In a belt reducer, four spacers hold a motor plate parallel to a base plate, with the belt running between the two.

- Measured from the base plate, both pulleys lie between 28 and 50 mm. The large one reaches under the motor plate.
- The motor plate is 8 mm thick with the motor on its far side. The motor's shaft reaches 37 mm back from that side and must pass right through its pulley.
- An M6 screw runs through each spacer into the base plate and clamps it with up to 9 kN.
- The belt's back passes 25.5 mm from the nearest spacer's axis.
- The belt pulls the motor sideways with up to 540 N.
- Each machine has three reducers: 1,800 spacers a year.

Length is the size that matters, and it has a narrow window. Below 50 mm the large pulley would touch the motor plate. Above 57 mm the shaft's tip would no longer reach through its pulley, since 57 + 8 − 37 = 28 mm. I take 55 mm, which leaves 5 mm over the pulley and 2 mm of shaft beyond it.

The post is bright 6061-T6 bar, 16 mm in diameter, drilled 6.6 mm and faced to length on a lathe. At 1,800 a year a plain turned sleeve is quick, and facing keeps the four alike, so the motor stands square to its belt.

The ring has 167 mm² of section, so 9 kN of clamping gives 54 N/mm², far below what the alloy yields at. The belt passes 17.5 mm clear of it. The sideways pull is taken by friction at the clamped ends, so the post needs no shoulder or thread.

CAD program (FreeCAD, mm):

```python
"""Motor post."""

import FreeCAD as App
import Part
from FreeCAD import Vector

CLEAR = {3: 3.4, 4: 4.5, 5: 5.5, 6: 6.6, 8: 9, 10: 11}  # clearance holes
POST_D = 16
POST_LENGTH = 55

outer = POST_D
bore = CLEAR[6]
length = POST_LENGTH

post = Part.makeCylinder(outer / 2, length)
result = post.cut(Part.makeCylinder(bore / 2, length))
Part.show(result)
```
